Between the left pedestal of a grinder's cabinet and the operator's knee recess stands an upright wall, which also holds up the machine's base. Measured to the rear (y) from the cabinet's top front edge and up (z) from the floor, it meets a folded front sheet whose outer face runs through (0, 780), (-155, 562) with a 6 mm outside radius, and (-12, 15); the back panel's front face is at y = 626, and the top plate's underside is at z = 774, from y = 2.5 rearward. The base brings up to 3 kN down on it; two 10 mm oil hoses pass in M16 glands at (165, 500) and (215, 500), and a motor cable in another at (580, 360). Yearly need: 60.

Weight from above, a visible front edge and three lines to pass: a flat sheet on edge answers all of these. It is 3 mm S235, laser cut, welded into the cabinet and painted with it.

The top plate rests on the wall along y = 2.5 to 626. Spread over that edge, the load gives 3000 N / (623.5 x 3 mm) = 1.6 N/mm², which is next to nothing for S235. A sheet this slender buckles long before it crushes, though. Held only at its top and foot, 759 mm apart, it would do so at π² x 210 000 N/mm² x (623.5 x 3³ / 12) mm⁴ / (759 mm)² = 5.0 kN, 1.7 times the load, and the front sheet and back panel welded along its upright edges stiffen it further. So the wall needs no folds or posts. Only in front of y = 2.5 does it rise on to z = 780, and close the corner before the top plate.

In front, the outline follows the outer face of the pedestal's front sheet, with the same 6 mm radius at the nose. The wall thus covers that sheet's end, and the recess shows one clean edge. Knees and hands meet this edge, so the outline is broken by 0.3 mm.

Three holes of 16.5 mm take the M16 glands.

The part in CadQuery (millimetres):

```python
"""Left wall."""

import cadquery as cq

EDGE_BREAK = 0.3

SHEET = 3
TOP_PLATE = 6
CABINET_BACK = 632
CABINET_FOOT = 15
CABINET_TOP = 780
NOSE_Y, NOSE_Z, TOE_Y = -155, 562, -12
KNEE_HALF, TOP_FRONT = 203, 2.5
WALL_X = KNEE_HALF + SHEET
CEILING_Z = CABINET_TOP - TOP_PLATE
BACK_Y = CABINET_BACK - 2 * SHEET
FRONT_LINE = [(0, CABINET_TOP), (NOSE_Y, NOSE_Z), (TOE_Y, CABINET_FOOT)]
PUMP_GLAND = (580, 360)
HOSE_GLANDS = [(y, 500) for y in (165, 215)]  # return and pressure
GLAND_HOLE = 16.5

corners = [*FRONT_LINE, (BACK_Y, CABINET_FOOT), (BACK_Y, CEILING_Z), (TOP_FRONT, CEILING_Z),
           (TOP_FRONT, CABINET_TOP)]
nose = (-WALL_X + SHEET / 2, NOSE_Y, NOSE_Z)

blank = (
    cq.Workplane("YZ", origin=(-WALL_X, 0, 0))
    .polyline(corners)
    .close()
    .extrude(SHEET)
    .edges(cq.selectors.NearestToPointSelector(nose))
    .fillet(2 * SHEET)
)

# The outline's edges are broken, the gland holes stay sharp
sheet = blank.faces("<X or >X").edges().chamfer(EDGE_BREAK)

glands = (
    cq.Workplane("YZ", origin=(-WALL_X, 0, 0))
    .pushPoints([PUMP_GLAND, *HOSE_GLANDS])
    .circle(GLAND_HOLE / 2)
    .extrude(SHEET)
)

result = sheet.cut(glands)
```
